- Two identical pieces form a closed ring round a vacuum pump, return its magnetic flux and carry one magnet each. They come off for hot bakes.
- Datum: the pump's axis, x = 0 at the magnets' centre. The magnets are 75 x 50 x 35 mm, their edges chamfered 1.5 mm, their backs 61 mm from the axis.
- At x = 56 mm is a flat seat with an M6 thread 29 mm either side of the axis, one per piece. A 17.6 mm connector passes between.
- At the other end a 38.1 mm tube leaves along the axis; bolts behind its flange reach to x = −69 mm.
- Flat plates close the ring 33.5 mm above and below the axis; their tie screws, 4.83 mm thick, stand 74 mm to each side.
- Flux in the gap is 0.38 mWb. The assembled pieces cling with about 240 N; hand tools must part them.
- Provide an M6 mounting and an M4 earth thread.
- 2,000 a year.

Each piece is a U of 8 mm mild steel, 128 mm wide and 67 mm high, laser cut and bent twice to a 20 mm inside radius. Mild steel carries flux well and bends cheaply; nickel plating keeps off rust.

The legs meet on the axis, with a half-round opening for the tube (41 mm) and the connector (35 mm). The seam beside the tube, about 195 mm², carries most of the flux. The other is bevelled to a land of (67 − 35) x 0.8 = 26 mm², which saturates near 2 T with only 0.05 mWb. That leaves up to 0.33 mWb / 195 mm² = 1.7 T beside the tube, which the steel still carries.

To part the pieces, each has an M4 thread in the edge of that leg, 14 mm long, for a screw that pushes on its twin. A notch gives the key access. The other leg is bevelled at 30° to a 0.8 mm land, so it clings little, and the slope guides it on to the seat. A 7 mm hole there takes the M6 screw.

The mounting and earth threads stop 6 and 7 mm deep. A screw that is too long binds before it reaches the brittle magnet.

The part in CadQuery (millimetres):

```python
"""Yoke half, its back on z = 0. The pump's axis runs along y at z = 69, so the brief's x is y here."""

from math import radians, tan
import cadquery as cq

YOKE_L, YOKE_W, YOKE_H, YOKE_R = 128, 138, 67, 28
YOKE_T = 8
YOKE_BEND = YOKE_R - YOKE_T
FEED_OPENING = 35
NECK_OPENING = 41
YOKE_SCREW_Y, SIDE_HOLE_X = 29, 9.5
MOUNT_THREAD, EARTH_THREAD = 6, 7  # too long a screw binds before it meets the magnet
SEAM_LAND, SEAM_BEVEL = 0.8, 30
JACK_D = 4
JACK_Z = 29.5
JACK_THREAD = 14
NOTCH_L = 26
NOTCH_DEPTH = 7
JACK_X = (YOKE_T - YOKE_L) / 2
CLEAR = {2.5: 3.1, 5: 5.5, 6: 7}


def channel(width, leg, length, thickness, radius):
    """Bent U section along x, its back on z = 0 and its legs upward."""
    outer = (
        cq.Workplane("XY")
        .box(length, width, leg, centered=(True, True, False))
        .edges("|X and <Z")
        .fillet(radius + thickness)
    )
    inner = (
        cq.Workplane("XY", origin=(0, 0, thickness))
        .box(length, width - 2 * thickness, leg, centered=(True, True, False))
        .edges("|X and <Z")
        .fillet(radius)
    )
    return outer.cut(inner)


seam, inside, bevel = YOKE_W / 2, YOKE_L / 2 - YOKE_T, YOKE_T - SEAM_LAND

# feedthrough leg
feed_cut = (
    cq.Workplane("XZ")
    .moveTo(0, seam)
    .circle(FEED_OPENING / 2)
    .moveTo(0, seam - YOKE_SCREW_Y)
    .circle(CLEAR[6] / 2)
    .extrude(-YOKE_L)
)

# the bevel also leads the leg on to the seat
bevel_cut = (
    cq.Workplane("YZ")
    .polyline([(inside, seam), (inside, seam - bevel / tan(radians(SEAM_BEVEL))), (inside + bevel, seam)])
    .close()
    .extrude(YOKE_H, both=True)
)

# inlet leg, with a notch for the jack screw's key
inlet_cut = (
    cq.Workplane("XZ")
    .moveTo(0, seam)
    .circle(NECK_OPENING / 2)
    .moveTo(YOKE_H / 2, seam - JACK_THREAD - NOTCH_L / 2)
    .rect(2 * NOTCH_DEPTH, NOTCH_L)
    .extrude(YOKE_L)
)

result = (
    channel(YOKE_L, seam, YOKE_H, YOKE_T, YOKE_BEND)
    .cut(feed_cut)
    .cut(bevel_cut)
    .cut(inlet_cut)
    .copyWorkplane(cq.Workplane("XY", origin=(0, 0, seam)))
    .pushPoints([(JACK_Z, JACK_X)])
    .hole(JACK_D, JACK_THREAD)
    .copyWorkplane(cq.Workplane("YX"))  # seen from below, local x along y
    .pushPoints([(-SIDE_HOLE_X, 0)])
    .cboreHole(5, 6, MOUNT_THREAD)  # M6 mounting thread
    .copyWorkplane(cq.Workplane("YX"))
    .pushPoints([(SIDE_HOLE_X, 0)])
    .cboreHole(3.3, 4, EARTH_THREAD)  # M4 earth thread
)
```
